Front shell for a fuse monitor whose circuit board is at mains potential. People read its lamps, press its test button and plug in a signal cable.

x from the product's centre, y from its middle busbar, z from the busbar face:
- Rear tray: joint at z 135, outline x ±50, y -84 to 1, corners cut off by 4 at 45°, with a lip 1.2 high set in by 1.4.
- Board: front face at z 144.6, resting on the tray's posts. Screws of 3.5 come from behind at (±33.5, -14.5) and (±40.5, -71), and should hold board and shell together.
- Light guides: 3 mm, pressed in, at x -26, -18, -10, -2, y -34.
- Button: 4.8 across at x 8, y -34, its end at z 155.7, with an 11 mm skirt behind the wall. It must not be pressed by accident.
- Signal header: 8.6 x 22.4, 12 high, at x 36, y -34; the plug needs finger room.

Name and wiring labels go on the front.

Nearly everything behind this shell is live, so it is closed except where a part fills the hole. PC-ABS V0 insulates, survives knocks and gives a clean visible face; it is moulded with its gate hidden on the underside.

The wall is 2.5 thick and the front lies at z 157. The sides lean inward, so the shell leaves the mould easily. A rebate 1.3 deep takes the tray's lip and closes the joint.

Four bosses reach back to the board's front face. The screws bite into their 3 mm holes and clamp tray, board and lid in one go, with no screw head on the front.

The button's hole is 5.2 with a countersink, so its end stays recessed and takes a pen. Round the header the face drops to z 150, open to the side, for fingers on the plug. Two shallow fields, 0.3 deep, take the labels.

CAD program (FreeCAD, mm):

```python
"""Monitor lid."""

import math

import FreeCAD as App
import Part
from FreeCAD import Vector

SIDES = (-1, 1)
DRAFT = 0.6
WALL = 2.5
PITCH = 67
PCB_T = 1.6
BOX_HALF, BOX_Y, BOX_SEAM, BOX_FRONT = 50, (-84, 1), 135, 157
BOX_ROWS = [(BOX_SEAM, BOX_HALF, *BOX_Y), (145, 49.7, -82.2, -2.6), (154.5, 49.3, -78.2, -8.2)]
LAMP_Y, LAMP_X, LAMP_D, TEST_X = -34, (-26, -18, -10, -2), 3, 8
POCKET_X = 24
POCKET_W = 27.5
POCKET_Z = 150
PLUG_X = 36
HEADER = (8.6, 22.4, 12)
BOARD_Z = 143
BOX_SCREWS = [(s * x, y) for s in SIDES for x, y in ((33.5, -14.5), (40.5, -71))]


def loft(sections):
    return Part.makeLoft(sections, True, False, False, 8)


def pad(xs, ys, zs, draft=DRAFT):
    """A drafted block. Its sizes hold at the first value along z, and it tapers toward the second."""
    sections = []
    for z in zs:
        d = abs(z - zs[0]) * math.tan(math.radians(draft))
        x1, x2, y1, y2 = xs[0] + d, xs[1] - d, ys[0] + d, ys[1] - d
        corners = [(x1, y1), (x2, y1), (x2, y2), (x1, y2), (x1, y1)]
        sections.append(Part.makePolygon([Vector(x, y, z) for x, y in corners]))
    return loft(sections)


def block(xs, ys, zs):
    return Part.makeBox(xs[1] - xs[0], ys[1] - ys[0], zs[1] - zs[0], Vector(xs[0], ys[0], zs[0]))


def posts(places, d, zs, draft=DRAFT):
    """Drafted round bosses or holes along z."""
    height = abs(zs[1] - zs[0])
    end = d / 2 - height * math.tan(math.radians(draft))
    along = Vector(0, 0, 1 if zs[1] > zs[0] else -1)
    return [Part.makeCone(d / 2, end, height, Vector(x, y, zs[0]), along) for x, y in places]


def about(middle, width):
    return middle - width / 2, middle + width / 2


def box_section(z, half, low, high, inset=0, corner=4):
    half, low, high, corner = half - inset, low + inset, high - inset, corner - 0.6 * inset
    right = [(half - corner, low), (half, low + corner), (half, high - corner), (half - corner, high)]
    corners = right + [(-x, y) for x, y in reversed(right)]
    return Part.makePolygon([Vector(x, y, z) for x, y in corners + corners[:1]])


def lid_room(inset):
    rows = [box_section(*row, inset) for row in BOX_ROWS]
    pocket = pad((POCKET_X - inset, PITCH), about(LAMP_Y, POCKET_W + 1.5 + 2 * inset), (BOX_FRONT, POCKET_Z - inset), draft=6)
    return loft(rows).cut(pocket)


ceiling, top = BOX_ROWS[-1][0], BOARD_Z + PCB_T

lid = loft([box_section(*row) for row in BOX_ROWS])
front = loft([box_section(*BOX_ROWS[-1]), box_section(BOX_FRONT, 46.5, -76.6, -10.2, corner=2)])
lid = lid.fuse(front).removeSplitter()
lid = lid.cut(pad((POCKET_X, PITCH), about(LAMP_Y, POCKET_W + 1.5), (BOX_FRONT, POCKET_Z), draft=6))
lid = lid.cut(lid_room(WALL))
lid = lid.cut(Part.Face(box_section(*BOX_ROWS[0], 1.3)).extrude(Vector(0, 0, 1.3)))

lid = lid.fuse(posts(BOX_SCREWS, 7.4, (ceiling + 0.1, top))).removeSplitter()
lid = lid.cut(posts(BOX_SCREWS, 3, (top, ceiling)))
lid = lid.cut(block(about(PLUG_X, HEADER[0] + 0.8), about(LAMP_Y, HEADER[1] + 0.8), (top, POCKET_Z)))
lid = lid.cut([Part.makeCylinder(LAMP_D / 2, BOX_FRONT - ceiling, Vector(x, LAMP_Y, ceiling)) for x in LAMP_X])

test, down = Vector(TEST_X, LAMP_Y, BOX_FRONT), Vector(0, 0, -1)
lid = lid.cut(Part.makeCylinder(2.6, 3, test, down))
lid = lid.cut(Part.makeCone(3.6, 0, 3.6, test, down))

lid = lid.cut(block((-16.5, 14.5), (-71, -60), (BOX_FRONT - 0.3, BOX_FRONT)))  # fields for name and wiring diagram
lid = lid.cut(block((POCKET_X + 0.5, 43.5), (-74.5, -50.5), (BOX_FRONT - 0.3, BOX_FRONT)))

result = lid
Part.show(result)
```
